- Closes the electronics bay in the deck of a water rescue buoy, to IP68, and carries on the deck's dome, a sphere of 300 mm radius.
- Datum: the seat, 23 mm below the dome's top; x across, y forward from under that top.
- Recess round it: radius 75.3 about y -14, tapering to about 116 wide at y 76, with a 6 mm notch in the middle of the forward edge.
- Ten M4 inserts, 7 mm outside, flush with the seat: (0, 57), (0, -74), (±46, 61), (±54, 21), (±60, -19), (±43, -58). They sit in a rotomoulded HDPE hull, whose shrinkage varies by 0.5% either way.
- A 3 mm rubber sheet lies between; squeeze it by about a quarter.
- Below: a 36 x 36 mm satellite receiver centred at y -16, its top 15.5 above the seat. It must see the sky.
- A 3 mm status light shows at y 11; it is glued in from below, which seals its hole.
- Button-head screws, then 8.5 mm push-in caps.
- Sun and salt water; 1,000 a year.

The receiver looks through this part, so it must be plastic. ASA holds up in sunlight, and injection moulding gives the dome, bosses and rim in one shot.

The wall is 2.5 mm under the 300 mm sphere, which clears the receiver. The sides draft inward, and 0.8 mm is left to the recess.

Ten bosses carry the screws. Under each, a 7 mm stop stands 2.3 mm below the rim and lands on the brass insert. The gasket thus goes from 3 to 2.3 mm, a squeeze of 23%, and no further. The screws must not be tightened hard, though: the 2 N m usual for a stainless M4 would put some 2500 N on the stop's 19 mm², 132 MPa, and ASA yields near 45. Tighten them to 0.4 N m more than their dry locking patch takes to turn, which gives 500 N and 26 MPa. Each head bears on a floor 3 mm above the rim, and the bore over it takes the cap.

The outer screws stand up to 75 mm from the pattern's middle, where 0.5% of shrinkage shifts an insert by 0.38 mm. A 4.4 mm hole would leave the screw only 0.2 mm, so the hole is 5 mm, right through the stop, and leaves 0.5 mm. The cap's bore, 8.1 mm at the floor, would leave the brief's 7.6 mm button heads 0.25 mm, and a bore wide enough for them would no longer hold the 8.5 mm caps. The hatch therefore needs low heads of 7 mm, stainless DIN 7984 M4 x 12, which have 0.55 mm; the lead engineer is asked to put them in the brief in place of the button heads. An insert 0.38 mm off meets 16 of the stop's 19 mm², which carry 31 MPa at 500 N. A low head may bear on no more than 6.5 mm of its width, which leaves it 13 mm² of floor, at 38 MPa.

Where rim and bosses meet the crown inside, a 1.25 mm radius eases the corner. The outer edge has 1.5 mm. An antenna symbol, sunk 0.4 mm, surrounds the light's 3.1 mm hole.

The model, in build123d:

```python
"""Hatch. Here z = 0 is its rim, 2.3 mm above the seat, and y = 755 lies under the dome's top, where the brief has y 0."""

import math
from build123d import *

CROWN_Z, CROWN_H, CROWN_R = 755, 105, 300  # the hump's top is a sphere, which the hatch continues
HATCH_AFT_Z, HATCH_R, HATCH_FRONT_Z, HATCH_FRONT_HALF, HATCH_NOTCH, HATCH_EDGE = 741, 74.5, 830, 57, 6, 1.5
SEAT_H = 82
HATCH_WALL = 2.5
HATCH_FILLET = 1.25
GASKET_SET = 2.3
STOP_D = 7
HATCH_H, HATCH_FLOOR, CAP_D = SEAT_H + GASKET_SET, 3, 8.5
HATCH_SCREWS = [(0, 812), (0, 681), *((side * x, z) for x, z in ((46, 816), (54, 776), (60, 736), (43, 697)) for side in (1, -1))]
LED_Z = 766  # status light, at the middle of the antenna symbol
UP, DOWN = (Align.CENTER, Align.CENTER, Align.MIN), (Align.CENTER, Align.CENTER, Align.MAX)


def turned(*profile):
    """A profile of (r, z) revolved about z; a third number rounds that corner."""
    with BuildPart() as part:
        with BuildSketch(Plane.XZ) as section:
            with BuildLine():
                Polyline(*[p[:2] for p in profile], close=True)
            make_face()
            for r, z, radius in (p for p in profile if len(p) > 2):
                fillet(section.vertices().sort_by_distance((r, z, 0))[0], radius)
        revolve(axis=Axis.Z)
    return part.part


def hatch_outline(grown=0):
    """A shield: round aft, tapering forward, with a shallow notch between two ears."""
    with BuildSketch() as outline:
        with BuildLine():
            ear = Vector(HATCH_FRONT_HALF, HATCH_FRONT_Z - HATCH_AFT_Z)
            tangent = (HATCH_R * ear.normalized()).rotate(Axis.Z, -math.degrees(math.acos(HATCH_R / ear.length)))
            side = Line((HATCH_FRONT_HALF, HATCH_FRONT_Z), tangent + (0, HATCH_AFT_Z))
            RadiusArc(side @ 1, (0, HATCH_AFT_Z - HATCH_R), HATCH_R)
            Polyline(side @ 0, (40, HATCH_FRONT_Z), (27, HATCH_FRONT_Z - HATCH_NOTCH), (0, HATCH_FRONT_Z - HATCH_NOTCH))
            Line((0, HATCH_FRONT_Z - HATCH_NOTCH), (0, HATCH_AFT_Z - HATCH_R))
        make_face()
        fillet(outline.vertices().filter_by(lambda v: v.X > 1 and v.Y > CROWN_Z + 50), 12)
        mirror(about=Plane.YZ)
        if grown:
            offset(amount=grown)
    return outline.sketch


def dome(less):
    """The hatch's crown, in the hatch's frame: x across, y along the hull, z up from its rim."""
    with BuildPart() as ball:
        with Locations((0, CROWN_Z, CROWN_H - CROWN_R - HATCH_H)):
            Sphere(CROWN_R - less, rotation=(0, 90, 0))
    return ball.part


with BuildPart() as room:
    loft([hatch_outline(-HATCH_WALL), Pos(0, 0, 30) * hatch_outline(-HATCH_WALL - 0.8)], ruled=True)
    add(dome(HATCH_WALL), mode=Mode.INTERSECT)
    with Locations(*HATCH_SCREWS):
        Cone(6, 6.5, 25, align=UP, mode=Mode.SUBTRACT)
    fillet(room.faces().filter_by(GeomType.SPHERE).edges(), HATCH_FILLET)  # where rim and bosses meet the crown's underside
with BuildPart() as symbol:
    with BuildSketch(Plane((0, LED_Z))):
        for radius in (15, 11, 7):
            Circle(radius)
            Circle(radius - 2, mode=Mode.SUBTRACT)
        for turn in (0, 180):
            Triangle(a=44, b=31, c=31, align=(Align.CENTER, Align.MAX), rotation=turn, mode=Mode.SUBTRACT)
        with Locations((0, -10.5)):
            Trapezoid(4.5, 13, 85)
    extrude(amount=30)
    add(dome(0.4), mode=Mode.SUBTRACT)
with BuildPart() as hatch:
    loft([hatch_outline(), Pos(0, 0, 30) * hatch_outline(-0.8)], ruled=True)
    add(dome(0), mode=Mode.INTERSECT)
    fillet(hatch.faces().filter_by(GeomType.SPHERE).edges(), HATCH_EDGE)
    add([room.part, symbol.part], mode=Mode.SUBTRACT)
    with Locations(*HATCH_SCREWS):
        Cylinder(STOP_D / 2, GASKET_SET, align=DOWN)
        # wide holes, for low heads of 7 mm: the hull's shrinkage shifts its inserts by up to 0.38
        add(turned((0, -GASKET_SET), (2.5, -GASKET_SET), (2.53, HATCH_FLOOR), (CAP_D / 2 - 0.2, HATCH_FLOOR), (CAP_D / 2 + 0.1, 25), (0, 25)), mode=Mode.SUBTRACT)
    with Locations((0, LED_Z)):
        Cylinder(1.55, 30, align=UP, mode=Mode.SUBTRACT)

result = hatch.part
```
